On the right side of a shop robot, a gap between the lower skirt and the light strip above it must look like a dark, recessed line and keep hands and dirt out. The skirt is a flat 3 mm cover whose top edge lies 250 mm above the floor, with a stiffening plate behind it up to 220 mm; the light strip starts at 282 mm, 2 mm behind the skirt's outside, and its inner edge lies 5 mm behind it and hangs down to 281.35 mm. The skirt is 280 mm long, and 1 mm beyond each of its ends the gap must run on into neighbouring bands that lie 10 mm behind the skirt's outside at 260 mm high and 13 mm at 281 mm. Kicks of 150 N land on the skirt near its top edge.

The band can only hold on to the skirt, since the light strip comes off separately. It is glued behind the skirt's rim and then steps back into the gap.

I cut it from 2 mm black polycarbonate and joggle it hot over a form. Polycarbonate bends with a kicked skirt where acrylic would crack, and being black right through, it shows no scratches as bare edges.

The glued flat runs from 222 to 240 mm, just above the stiffening plate. It lies 3.2 mm in, for the 3 mm skirt and 0.2 mm of glue. Between 240 and 260 mm the strip slopes back to 10 mm, then leans to 13 mm at 281 mm, so it meets its neighbours. Its top edge ends 0.35 mm lower than the light strip's inner edge, but 8 mm behind it. Left open, this 8 mm slot keeps a hand out, but not dirt. So I close it with a soft black foam strip 10 mm thick and 5 mm high, glued along the band's outside flush with the top edge. It leans with the band, so its top rises 1.15 mm on the way out to the light strip's inner edge, which presses 0.8 mm into it. I ask the designers of the neighbouring bands to carry the foam on, 5 mm high and 10 mm thick where it meets mine. To take the skirt off, lower it by 2 mm first, so that the band passes under the light strip.

The length is 279 mm, which leaves 0.5 mm to each end of the skirt and about 1.5 mm to each neighbouring band. The bends have a 4 mm inside radius, twice the thickness.

CAD program (build123d, mm):

```python
"""Side band."""

import math
from build123d import *

def tan(degrees):
    return math.tan(math.radians(degrees))


def sin(degrees):
    return math.sin(math.radians(degrees))


def cos(degrees):
    return math.cos(math.radians(degrees))


WALL = 3  # formed ABS
THIN_WALL = 2  # bands, lenses and windows
SEAM = 1  # gap between two covers
LAP_BOND = 0.2
BAND_Z = 250
STRIP_Z = 282
TAPER = 2  # the sides close in toward the front
SPLIT_Y = -141  # widest line, where the rear covers end
HALF, REAR_Y, FRONT_Y = 266, -260, 327  # outline at the light strip
SKIRT_PLAN = (HALF + 2, (REAR_Y - 7, 117, 7), (FRONT_Y, 44, 4))
BAND_SETBACK, BAND_LAP, BAND_JOGGLE = 10, 18, 20  # the black band lines the gap under the light strip
TOWER_W = 280
BEND_R = {2: 2, 3: 4}  # inside radius by sheet thickness


def folded(plane, points, t, r=None):
    """The section of a bent sheet: one face runs through the points, and the thickness lies to its left. r is the inside radius, or a list of them."""
    radii = r if isinstance(r, list) else [r or BEND_R[t]] * len(points)
    face = [Vector(p) for p in points]
    lefts = [(b - a).normalized().rotate(Axis.Z, 90) for a, b in zip(face, face[1:])]
    back = [p + (m + n) * (t / (1 + m.dot(n))) for p, m, n in zip(face, lefts[:1] + lefts, lefts + lefts[-1:])]
    with BuildSketch(plane) as section:
        Polygon(*face, *back[::-1], align=None)
        for p, q, m, n, r in zip(face[1:], back[1:], lefts, lefts[1:], radii):
            for vertex, radius in zip((p, q) if m.cross(n).Z > 0 else (q, p), (r + t, r)):
                fillet(section.vertices().sort_by_distance(vertex)[0], radius)
    return section.sketch


def flank(outline, y):
    """Half width of an outline along its straight sides."""
    return outline[0] - (y - SPLIT_Y) * tan(TAPER)


def band_steps():
    """Height and inset: the band is bonded inside the skirt's rim, then joggled back under the light strip."""
    lap_z = BAND_Z - BAND_JOGGLE / 2
    return [(lap_z - BAND_LAP, WALL + LAP_BOND), (lap_z, WALL + LAP_BOND), (lap_z + BAND_JOGGLE, BAND_SETBACK), (STRIP_Z - SEAM, BAND_SETBACK + 3)]


outline = SKIRT_PLAN
steps = band_steps()  # a foam strip, 10 thick and 5 high, is glued outside along the top edge and closes the slot to the light strip
t = THIN_WALL

across = Plane((flank(outline, 0), 0, 0), (cos(TAPER), sin(TAPER), 0), (sin(TAPER), -cos(TAPER), 0))
with BuildPart() as strip:
    extrude(folded(across, [(-inset, z) for z, inset in steps], t, 2 * t), (TOWER_W - SEAM) / 2, both=True)

result = strip.part
```
